Behind each slotted ventilation panel of an outdoor transformer housing, something must stop the rain and let the air through.

- The panel's slots are 12 mm high at 15 mm pitch and cover 428 × 492 mm. Together they open 0.162 m².
- Rain can come in at up to 60° from the vertical. It has to be caught and led out again through the same slots.
- Cooling depends on natural draught, 0.093 kg/s for each panel, inward or outward. The baffle must not be narrower for the air than the slots.
- It is fixed to the panel's flat back. Screws 4.8 mm thick come through there, 270 mm above and below the middle of the slots.
- The posts beside it are 690 mm apart.
- Outgoing air reaches about 77 °C.
- Each housing has twelve, which makes 480 a year.

One zigzag sheet can do both jobs if its faces take turns: solid ones catch water, open ones pass air. I laser cut it from 1.5 mm DC01 and make nine folds.

Four solid faces rise 72 mm over a depth of 90 mm inward, so water on them runs back to the slots. The faces between them return to the panel, rising 52 mm over the same depth. That is 30° from the horizontal, just the path of rain at 60° from the vertical. Such drops fly along the open faces and land on the solid ones.

Each open face has four openings of 150 × 88 mm. All sixteen make 0.211 m², 30% more than the slots.

Flat feet 18 mm wide at top and bottom are spot welded to the panel. The baffle is 532 high, to fit between the screws, and 660 wide, 15 mm clear of each post.

CAD program (FreeCAD, mm):

```python
"""Rain baffle. The origin is on the panel's back, in the middle of the slots; y points up and z outward."""

import math
import FreeCAD as App
import Part
from FreeCAD import Vector

BAFFLE_W, BAFFLE_D, BAFFLE_T, BAFFLE_FOOT, BAFFLE_BLADES, BAFFLE_PITCH = 660, 90, 1.5, 18, 4, 124
RAIN_ANGLE = 60  # the blades catch rain that comes so far from the vertical
BAFFLE_RISE = BAFFLE_PITCH - BAFFLE_D / math.tan(math.radians(RAIN_ANGLE))
AIRWAY, AIRWAY_PITCH, AIRWAYS = (150, 88), 160, 4  # between two blades: 0.21 m2 a vent
X = Vector(1, 0, 0)
BOTH = (-1, 1)


def bent(line, t):
    """The section of bent sheet along a middle line in the YZ plane; the inside radius is t."""
    points = [Vector(0, *p) for p in line]
    edges = []
    # out along one side of the sheet, and back along the other
    for path in (points, points[::-1]):
        ways = [(b - a).normalize() for a, b in zip(path, path[1:])]
        normals = [X.cross(w) * (t / 2) for w in ways]
        start = path[0] + normals[0]
        for i, (a, b) in enumerate(zip(ways, ways[1:])):
            mitre = (normals[i] + normals[i + 1]) * (1 / (1 + a.dot(b)))
            corner = path[i + 1] + mitre
            radius = t if a.cross(b).x > 0 else 2 * t
            half = a.getAngle(b) / 2
            setback = radius * math.tan(half)
            middle = corner + (b - a).normalize() * (radius / math.cos(half) - radius)
            arc_start, arc_end = corner - a * setback, corner + b * setback
            edges.append(Part.LineSegment(start, arc_start).toShape())
            edges.append(Part.Arc(arc_start, middle, arc_end).toShape())
            start = arc_end
        end = path[-1] + normals[-1]
        edges.append(Part.LineSegment(start, end).toShape())
        edges.append(Part.LineSegment(end, path[-1] - normals[-1]).toShape())
    return Part.Face(Part.Wire(edges))


crests = [((k - BAFFLE_BLADES / 2) * BAFFLE_PITCH, -BAFFLE_T / 2) for k in range(BAFFLE_BLADES + 1)]
troughs = [(y + BAFFLE_RISE, z - BAFFLE_D) for y, z in crests[:-1]]
feet = [(crests[k][0] + end * BAFFLE_FOOT, -BAFFLE_T / 2) for k, end in zip((0, -1), BOTH)]
line = [feet[0], *(point for pair in zip(crests, troughs) for point in pair), crests[-1], feet[1]]
faces = [(Vector(0, *trough), Vector(0, *crest)) for trough, crest in zip(troughs, crests[1:])]

sheet = bent(line, BAFFLE_T).translated(Vector(-BAFFLE_W / 2, 0, 0)).extrude(Vector(BAFFLE_W, 0, 0))

airways = []
for low, high in faces:
    place = App.Placement((low + high) * 0.5, App.Rotation(X, RAIN_ANGLE))
    for i in range(AIRWAYS):
        x = (i - (AIRWAYS - 1) / 2) * AIRWAY_PITCH
        corner = Vector(x - AIRWAY[0] / 2, -AIRWAY[1] / 2, -BAFFLE_T)
        box = Part.makeBox(AIRWAY[0], AIRWAY[1], 2 * BAFFLE_T, corner)
        airways.append(box.transformed(place.toMatrix()))

result = sheet.cut(airways)
Part.show(result)
```
